The supplies, computer and switchgear of a medical cart go on one tray, wired on the bench and then fitted. Datum: the cart's middle line (x) and the floor (y), seen from the rear.

Two 30 mm square posts stand at x = ±140, with M4 threads at y = 218 and 772. Carry, by middle and screw spacing in mm:
- 48 V supply, 250 x 127: (0, 285), 190 x 139
- 24 V supply, 215 x 115: (−40, 435), 120 x 127
- rail, 220 long: (0, 545), two screws 200 apart
- brake chopper, 94 x 41: (−60, 608), 36 x 53
- computer, 140 x 130: (−62, 707), 80 x 142
- stop board, 96 x 120: (62, 690), 88 x 112, M3, held 8 mm off the tray

The rest take M4. Together they weigh about 4.2 kg; allow 3 g over door sills. Service is from the rear only, and units must come off singly. Keep within x = ±200 and y = 110 to 815. We need 120 a year.

Since nobody can reach behind the tray, every thread has to stay in it. Eighteen 5.4 mm holes take pressed-in M4 nuts for the units and the rail, and four 4.2 mm holes take standoffs for the stop board. Any unit then comes off with a hex key from the rear.

That points to flat steel sheet. It is 2 mm thick, enough to seat the nuts, and laser-cut, so all holes come in one pass and no bend can shift them. Galvanised sheet needs no paint.

The tray is 310 mm wide, flush with the posts' outer edges. It runs from y = 200 to 790, just past the lowest lugs of the 48 V supply and the highest of the computer. The corners are rounded by 5 mm.

Four 4.5 mm holes meet the posts' threads. The tray itself weighs 2.9 kg, so at 3 g the load is 7.1 × 9.81 × 3 = 209 N, or 52 N a screw.

CAD program (FreeCAD, mm):

```python
"""Electrics tray. y is the height above the floor; the units stand on +z."""

import FreeCAD as App
import Part
from FreeCAD import Vector

CLEAR = {2.5: 2.9, 3: 3.4, 4: 4.5, 5: 5.5, 6: 6.6, 8: 9}  # clearance holes, ISO 273 medium
UPRIGHT_X = 140
CLINCH_D = 5.4
TRAY_W, TRAY_ZS, TRAY_T = 310, (200, 790), 2
UNITS = {"Drive supply": ((0, 285), (250, 127, 41), 190), "Control supply": ((-40, 435), (215, 115, 30), 120), "Computer": ((-62, 707), (140, 130, 48), 80), "Brake chopper": ((-60, 608), (94, 41, 35), 36)}
UNIT_LUG = 12
RAIL_Z = 545
RAIL_SCREWS = 200
STOP_BOARD_AT = (62, 690)
STOP_BOARD_HOLES = (88, 112)


def corners(w, h):
    return [(x * w / 2, y * h / 2) for x in (-1, 1) for y in (-1, 1)]


def holes(points, d, z, depth):
    """Round holes along z, from z up by depth (down, if negative)."""
    return [Part.makeCylinder(d / 2, abs(depth), Vector(x, y, min(z, z + depth))) for x, y in points]


def tray_screws():
    return [(side * UPRIGHT_X, z) for side in (1, -1) for z in (TRAY_ZS[0] + 18, TRAY_ZS[1] - 18)]


def unit_lugs(name):
    _, size, pitch = UNITS[name]
    return corners(pitch, size[1] + UNIT_LUG)


def unit_screws(name):
    x, y = UNITS[name][0]
    return [(x + u, y + v) for u, v in unit_lugs(name)]


def tray_nuts():
    return rail_screws() + [spot for name in UNITS for spot in unit_screws(name)]


def rail_screws():
    return [(side * RAIL_SCREWS / 2, RAIL_Z) for side in (1, -1)]


def stop_board_screws():
    return [(STOP_BOARD_AT[0] + u, STOP_BOARD_AT[1] + v) for u, v in corners(*STOP_BOARD_HOLES)]


tray = Part.makeBox(TRAY_W, TRAY_ZS[1] - TRAY_ZS[0], TRAY_T, Vector(-TRAY_W / 2, TRAY_ZS[0], 0))
tray = tray.makeFillet(5, [e for e in tray.Edges if abs(e.CenterOfMass.z - TRAY_T / 2) < 0.01])
tray = tray.cut(
    holes(tray_screws(), CLEAR[4], 0, TRAY_T)
    + holes(tray_nuts(), CLINCH_D, 0, TRAY_T)
    + holes(stop_board_screws(), 4.2, 0, TRAY_T)
)

result = tray.removeSplitter()
Part.show(result)
```
